Please design the pinion for the motor that turns the whole arm on its base.

Measure from the shoulder on the motor's shaft. The shaft is 35 mm and ends at 73 mm. Its key is 10 mm wide, stands 3 mm proud and lies at 8 to 58 mm. A plate and an M12 screw in the shaft's end press the pinion onto the shoulder with 55 kN, so the plate must bear on the pinion and not on the shaft.

It drives a wheel of 112 teeth, module 2.5, whose axis is 175 mm away and whose teeth lie at 47 to 64 mm. Motor and pinion go in together through an opening of 94 mm. Torque is 30 N m, 72 at peak and in both directions, at up to 3,900 rpm in grease. Quantity: 4,000 a year.

A centre distance of 175 mm at module 2.5 leaves 28 teeth, 75 mm over the tips, which passes the 94 mm opening. The pinion is 74 mm long, 1 mm more than the shaft, so the end plate clamps it and not the shaft.

The teeth start at 46 mm, just before the wheel's, and run to the free end. Below them the hub is 54 mm, smaller than the tooth roots at 64, so the hob runs out freely. At peak the teeth carry 72 ÷ 0.035 = 2.1 kN.

The keyway is 10.07 mm wide, so the pinion slides over its key, and the clamped shoulder takes the reversing torque. The hub keeps 6 mm of wall over the keyway.

It is turned from 16MnCr5 bar, hobbed, broached and case-hardened. The bore is then ground to 35 mm.

The part in FreeCAD (millimetres):

```python
"""J1 pinion."""

import math
import FreeCAD as App
import Part
from FreeCAD import Vector

UP = Vector(0, 0, 1)
LEAD = 0.5
BACKLASH = 0.08
KEY_PLAY = 0.07  # DIN 6885 D10: each motor's gear slides over the key, and its end screw clamps it on the shaft's shoulder

SHAFT = 35
HUB = 54
MODULE, COUNT, START, END = 2.5, 28, 46, 74
TIP = MODULE * (COUNT + 2)
KEYWAY_WIDTH, KEYWAY_REACH = 10 + KEY_PLAY, 20.8  # DIN 6885 for a shaft of 35


def polar(radius, angle):
    return Vector(radius * math.cos(math.radians(angle)), radius * math.sin(math.radians(angle)), 0)


def spun(points):
    """Points of (radius, z) revolved about the Z axis."""
    corners = [Vector(r, 0, z) for r, z in points]
    face = Part.Face(Part.makePolygon(corners + corners[:1]))
    return face.revolve(Vector(0, 0, 0), UP, 360)


def half_tooth(radius, module, count, pressure, backlash):
    """Half the angle that an involute tooth spans at a radius."""
    pitch, angle = module * count / 2, math.radians(pressure)
    roll = math.acos(min(pitch * math.cos(angle) / radius, 1))
    return math.degrees((math.pi * module / 2 - backlash) / (2 * pitch) + math.tan(angle) - angle - math.tan(roll) + roll)


def toothed():
    """The face of a spur gear with a tooth on +x."""
    pitch = MODULE * COUNT / 2
    root = pitch - 1.25 * MODULE
    radii = (max(pitch * math.cos(math.radians(20)), pitch - 0.9 * MODULE), pitch, pitch + MODULE + 0.05)
    halves = [half_tooth(r, MODULE, COUNT, 20, BACKLASH) for r in radii]
    foot = halves[0] + math.degrees(0.16 * MODULE / root)
    edges = []
    for k in range(COUNT):
        angle = 360 * k / COUNT
        rising, falling = ([polar(r, angle + side * h) for r, h in zip(radii, halves)] for side in (-1, 1))
        edges += [Part.makeLine(polar(root, angle - foot), rising[0]),
                  Part.Arc(*rising).toShape(),
                  Part.makeLine(rising[2], falling[2]),
                  Part.Arc(*falling[::-1]).toShape(),
                  Part.makeLine(falling[0], polar(root, angle + foot)),
                  Part.makeLine(polar(root, angle + foot), polar(root, angle + 360 / COUNT - foot))]
    return Part.Face(Part.Wire(edges))


def tooth_gaps():
    gear = toothed().extrude(UP * (END - START))
    gear.translate(UP * START)
    return Part.makeCylinder(TIP / 2 + 1, END - START, UP * START).cut(gear)


bore, hub, rim = SHAFT / 2, HUB / 2, TIP / 2
piece = spun([
    (hub - LEAD, 0), (hub, LEAD), (hub, START),
    (rim - LEAD, START), (rim, START + LEAD), (rim, END - LEAD), (rim - LEAD, END),
    (bore + LEAD, END), (bore, END - LEAD), (bore, LEAD), (bore + LEAD, 0),
])
# the seam of the turned faces lies in a tooth gap, so that every tooth tip is whole
piece = piece.rotated(Vector(0, 0, 0), UP, 180 / COUNT)
piece = piece.cut(tooth_gaps())

keyway = Part.makeBox(KEYWAY_REACH, KEYWAY_WIDTH, END, Vector(0, -KEYWAY_WIDTH / 2, 0))
result = piece.cut(keyway)
Part.show(result)
```
